A 0.33 kg robot controller has threads only in its underside, and two of these parts, one under each edge, fix it to a 4 mm plastic deck so that it lifts off upward. Along each part, from its middle, the controller reaches 73 mm either way and has M3 threads, 6 mm deep, at ±62 mm; the deck has M4 screws with 7 mm heads at ±80 mm. The robot runs indoors, and two parts are needed a year.

The controller is screwed to its rails on the bench, and the rails are then screwed to the deck. That keeps the head of every deck screw reachable from above.

Each rail is a flat bar 182 mm long, 18 mm wide and 6.2 mm thick. The deck screws at ±80 mm stand outside the controller, with 3.5 mm between its edge and their heads. Another 11 mm of rail lies beyond each screw's axis.

The M3 screws come up from below. Their heads are countersunk, so the rail lies flat on the deck. An M3 x 10 screw then reaches 3.8 mm into the controller, safely short of the 6 mm thread's end.

The load is small, so printed PETG is enough. The rail is printed upside down, which leaves the countersinks open at the top and free of support.

The model, in build123d:

```python
"""Rail."""

from build123d import *

LEFT, RIGHT = -1, 1
SIDES = (LEFT, RIGHT)
UP = (Align.CENTER, Align.CENTER, Align.MIN)
CUT = Mode.SUBTRACT
CLEAR = {3: 3.4, 4: 4.5, 5: 5.5}
SUNK_HEAD = {3: (6.72, 2), 4: (8.96, 2.5)}  # ISO 10642: head, key
EDGE = 0.5  # lead-in chamfer
RAIL = (18, 182, 6.2)
RAIL_SCREW_Y = 80
RIO_SCREW_Y = 62


def bore(d, depth, at, along, mode=CUT):
    """A round hole from a point along a direction, in the part that is being built."""
    add(Solid.make_cylinder(d / 2, depth, Plane(at, z_dir=along)), mode=mode)


def lead_in(d, at, along, size=EDGE):
    """A 45 degree chamfer or countersink on the mouth of a hole."""
    add(Solid.make_cone(d / 2 + size, d / 2, size, Plane(at, z_dir=along)), mode=CUT)


def countersink(m, at, along):
    lead_in(CLEAR[m], at, along, (SUNK_HEAD[m][0] - CLEAR[m]) / 2)


with BuildPart() as rail:
    Box(*RAIL, align=UP)
    with GridLocations(0, 2 * RAIL_SCREW_Y, 1, 2):
        Hole(CLEAR[4] / 2)
    for s in SIDES:  # the controller is screwed on from below
        bore(CLEAR[3], RAIL[2], (0, s * RIO_SCREW_Y, 0), (0, 0, 1))
        countersink(3, (0, s * RIO_SCREW_Y, 0), (0, 0, 1))

result = rail.part
```
